Please design the corner leg of a dining table. We need 1,200 a year, four to a table, and one pattern should serve all four corners.

Two aprons, 20 mm thick and 80 mm deep, butt against adjacent faces. Their outer faces are flush with the leg's, and their top edges are level with its top, 722 mm above the floor. A 2 mm glide, 60 mm square, goes under the foot.

At each apron, measured from the leg's outer face and from its top:

- two 8 mm dowels stand out 15 mm, 10 mm in, at 20 and 60 mm down
- an M8 bolt stands out 16 mm, 40 mm in, at 40 mm down

The apron and the block behind it cover 60 mm of the face. The leg carries up to about 770 N downward. Owners take the legs off at every house move. Rooms are heated, and dry in winter.

The bolts will be undone many times, so they need steel or zinc threads, not wood. Each of the two faces gets an 11 mm pilot hole, 27 mm deep, for a screw-in M8 insert.

Those two holes set the leg's size. Both lie 40 mm from an outer face at the same height, and on a 70 mm square leg they would run into each other. At 80 mm square, about 10 mm of wood stays between them. The 60 mm of apron and block also lands on the face, except at the rounded outer edge.

The dowel holes are 8 mm and 16 mm deep, 1 mm more than the dowels need. All holes mirror about the leg's diagonal, so turning the leg fits it to any corner. The two aprons' dowels enter at right angles, so a leg can't be pulled off alone: one apron comes away with both its legs first, and then each leg is pulled off that apron.

The leg is 720 mm long, which leaves 2 mm for the glide. It is laminated oak, routed to size, drilled in a jig and oiled. All edges are rounded to 3 mm, and the foot keeps a 74 mm flat for the glide.

CAD program (CadQuery, mm):

```python
"""Leg. The origin is the middle of the foot, 2 mm above the floor; the outer faces are +X and +Y."""

import cadquery as cq

HEIGHT = 750
PANEL_T = 20
GAP = 8  # between top and frame
TOP_Z = HEIGHT - PANEL_T
FRAME_Z = TOP_Z - GAP
LEG, LEG_R = 80, 3
FELT_T = 2
LEG_H = FRAME_Z - FELT_T
APRON_T = 20
APRON_H = 80
APRON_Z = FRAME_Z - APRON_H / 2
INSERT_PILOT = 11
INSERT_DEPTH = 27
DOWEL_D, DOWEL_L, DOWEL_Z = 8, 30, (-20, 20)
DOWEL_DEPTH = DOWEL_L / 2 + 1
DOWEL_OFFSET = (LEG - APRON_T) / 2
LEG_FACES = [
    cq.Workplane("ZY", origin=(-LEG / 2, 0, APRON_Z - FELT_T)),
    cq.Workplane("XZ", origin=(0, -LEG / 2, APRON_Z - FELT_T)),
]
DOWELS = [  # they mirror about the diagonal, so one leg fits every corner
    [(z, DOWEL_OFFSET) for z in DOWEL_Z],
    [(DOWEL_OFFSET, z) for z in DOWEL_Z],
]

leg = (
    cq.Workplane("XY")
    .box(LEG, LEG, LEG_H, centered=(True, True, False))
    .edges()
    .fillet(LEG_R)
)
for face, dowels in zip(LEG_FACES, DOWELS):
    leg = (
        leg.copyWorkplane(face)
        .pushPoints([(0, 0)])
        .hole(INSERT_PILOT, INSERT_DEPTH)
        .copyWorkplane(face)
        .pushPoints(dowels)
        .hole(DOWEL_D, DOWEL_DEPTH)
    )

result = leg
```
